Between a valve spring and the screw that compresses it, a small support must pass on the force and keep the spring central. The spring has 12 mm outside and 8.4 mm inside diameter, is squeezed to 24 mm at the shortest, and pushes with up to 168 N. The screw bears on the support's back with a flat end 8 mm across and turns while it is being set. Everything sits in a 13 mm bore, which ends behind the support in a step with a 10 mm hole; the support must stop there. Oil at up to 80 °C surrounds it. One goes in each of 1,500 pumps a year.

The load is small: 168 N on the screw's 8 mm end is about 3.3 MPa. Free-cutting steel turned from bar is ample.

The flange is 12.7 mm across, so it carries the whole 12 mm spring and still slides in the 13 mm bore. It is also too wide for the 10 mm hole behind it, which makes it the stop at the lowest setting. I make it 2.5 mm thick.

An 8 mm pilot, 5 mm long, enters the spring with 0.4 mm of play on the diameter and keeps it central. The pilot's end is chamfered 0.5 mm to find its way in. The back is plain and flat, so the screw can turn against it without winding up the spring.

The part in CadQuery (millimetres):

```python
"""Spring seat."""

import cadquery as cq

EDGE = 0.5
BUTTON_D, BUTTON_T, PILOT_D, PILOT_L = 12.7, 2.5, 8, 5

result = (
    cq.Workplane("XY")
    .circle(BUTTON_D / 2)
    .extrude(BUTTON_T)
    .faces("<Z")
    .workplane()
    .circle(PILOT_D / 2)
    .extrude(PILOT_L)
    .faces("<Z")
    .edges()
    .chamfer(EDGE)
)
```
